The grinding spindle turns in this quill, which slides 6 mm along the housing's bore, 45 H7 and 140 mm long. Places are at mid-stroke, from the bore's front end.

- **Front bearing 7003**, 35 mm outside, -2 to 8: held fast, takes the wheel's rearward push of 30 N.
- **Rear bearing 7002**, 32 mm outside, 130 to 139: its outer ring slides. A 90 N wave spring needs the 2 mm ahead of it.
- **Spindle:** 17 mm between the bearings.
- **Front cap:** male M38x1, 8 mm long, ahead of the front bearing.
- **Feed nut:** female M40x1, over the tail; 200 N by hand.
- **From above, fixed in the housing:** a 5.5 mm dog at 55 that reaches 3 mm into the quill, guides it and limits the stroke, an M6 clamp screw at 79.5, and at 120 a 4.8 mm pin that must reach the spindle anywhere in the stroke.

Abrasive dust; oiled daily. 1,000 a year.

The spindle lies only as parallel to its travel as the bearing seats lie to the sliding surface. The outside is therefore ground first, and both bearing seats are ground true to it. The quill is turned from thick C45 tube and induction hardened between the seats, where it slides in grit and takes the clamp screw.

The outside is 44.96 mm, which leaves 0.04 mm in the bore. The front seat is 0.01 mm under the bearing's size and grips it, and the push goes into the shoulder behind. The rear seat is 0.01 mm over, so that ring can follow its spring, which rests on a shoulder 2 mm ahead of it.

A 25 mm bore clears the spindle by 4 mm and leaves a 10 mm wall. It is thinnest at the run-outs of the two end threads, 3.2 mm.

The dog's slot is 11.5 mm long: 5.5 for the dog and 6 for the stroke. At 3.5 mm deep it leaves 6.5 mm of wall. The pin's slot, 5 x 11 mm, goes through the upper wall, so the pin enters at any setting.

The model, in CadQuery:

```python
"""Quill. The front bearing is fast in it and takes the thrust. The rear one's outer ring slides, and a wave spring on the shoulder preloads the pair.

The quill's axis is z, with the bore's front end at z = 0 at mid-stroke, and +y is up."""

from math import copysign
import cadquery as cq

RUN = 0.04
BEARING_FIT = 0.01
LEAD_IN = 0.5
UNDERCUT_W = 1.5
UNDERCUT_DEPTH = 0.3
RELIEF_W, RELIEF_R = 2.5, 0.6
DOG_D = {8: 5.5}
QUILL_GUIDE_X = 55
LOCK_PIN_X = 120
QUILL_D, QUILL_BORE, QUILL_X, QUILL_STROKE, QUILL_THREAD, QUILL_TAIL_THREAD, QUILL_THREAD_L = 45, 25, (-10, 139), 6, 38, 40, 8
LOCK_SLOT_W = 5
BEARING_D = 35
BEARING_W = 10
BEARING_X = -2
REAR_BEARING_D = 32
REAR_BEARING_X = 130
PRELOAD_GAP = 2
DOG_SLOT_W, DOG_SLOT_DEPTH, DOG_SLOT_R = 5.6, 3.5, 0.5
QUILL_STEP_X = QUILL_X[1] - QUILL_THREAD_L


def turned(*profile):
    """Revolves the outline (radius, z) about z."""
    return cq.Workplane("XZ").polyline(profile).close().revolve(360, (0, 0), (0, 1))


def ring(outside, bore, z0, z1, edge=0.4):
    """A ring or plug with its outer edges broken."""
    r = outside / 2
    return turned((bore / 2, z0), (r - edge, z0), (r, z0 + edge), (r, z1 - edge), (r - edge, z1), (bore / 2, z1))


def bore(d, mouth, end, lead=LEAD_IN):
    """A hole along z, with a lead-in at its mouth."""
    return turned((0, mouth), (d / 2 + lead, mouth), (d / 2, mouth + copysign(lead, end - mouth)), (d / 2, end), (0, end))


def groove(d, depth, z0, z1, flank=0):
    """Round a shaft of diameter d; its side at z1 may slope outward by flank."""
    r = d / 2
    return turned((r - depth, z0), (r, z0), (r, z1 + flank), (r - depth, z1))


def seat_relief(d, shoulder, way):
    """DIN 509 E, at the shoulder of a ground bore that lies that way from it."""
    r = d / 2 + UNDERCUT_DEPTH
    return (
        cq.Workplane("XZ")
        .moveTo(0, shoulder)
        .lineTo(r - RELIEF_R, shoulder)
        .tangentArcPoint((r, shoulder + way * RELIEF_R), relative=False)
        .lineTo(r, shoulder + way * UNDERCUT_W)
        .lineTo(d / 2, shoulder + way * RELIEF_W)
        .lineTo(0, shoulder + way * RELIEF_W)
        .close()
        .revolve(360, (0, 0), (0, 1))
    )


def relief(d, pitch, shoulder, way):
    """The run-out of an outside thread that lies that way from its shoulder."""
    return groove(d, 0.75 * pitch, shoulder, shoulder + way * max(1, 1.5 * pitch), way * 0.75 * pitch)


def slot(width, travel, at, depth):
    """A round-ended slot along z, cut towards -y, whose end centres are travel apart."""
    plane = cq.Plane(origin=at, xDir=(0, 0, 1), normal=(0, -1, 0))
    return cq.Workplane(plane).slot2D(travel + width, width).extrude(depth)


def lock_slot(radius, depth):
    """Its end centres lie the quill's stroke apart, so that the lock pin enters wherever the quill stands."""
    return slot(LOCK_SLOT_W, QUILL_STROKE, (0, radius, LOCK_PIN_X), depth)


(front, rear), top = QUILL_X, QUILL_D / 2
mouth = front + QUILL_THREAD_L
quill = (
    ring(QUILL_D - RUN, QUILL_BORE, front, QUILL_STEP_X, 0.8)
    .union(ring(QUILL_TAIL_THREAD, QUILL_BORE, QUILL_STEP_X - 1, rear, 0.8))
    .cut(relief(QUILL_TAIL_THREAD, 1, QUILL_STEP_X, 1))
    .cut(bore(QUILL_THREAD, front, mouth, 0.3))
    .cut(cq.Workplane("XY", origin=(0, 0, mouth)).circle((QUILL_THREAD + 0.5) / 2).extrude(-2))
)
# bearing seats: 7003, fit M6, and 7002, fit G6
for d, start, shoulder in ((BEARING_D - BEARING_FIT, mouth, BEARING_X + BEARING_W), (REAR_BEARING_D + BEARING_FIT, rear, REAR_BEARING_X - PRELOAD_GAP)):
    quill = quill.cut(bore(d, start, shoulder, 0.3)).cut(seat_relief(d, shoulder, copysign(1, start - shoulder)))
quill = quill.cut(slot(DOG_SLOT_W, QUILL_STROKE + DOG_D[8] - DOG_SLOT_W, (0, top, QUILL_GUIDE_X), DOG_SLOT_DEPTH))
quill = quill.faces("|Y").edges().fillet(DOG_SLOT_R)
quill = quill.cut(lock_slot(top, top))

result = quill
```
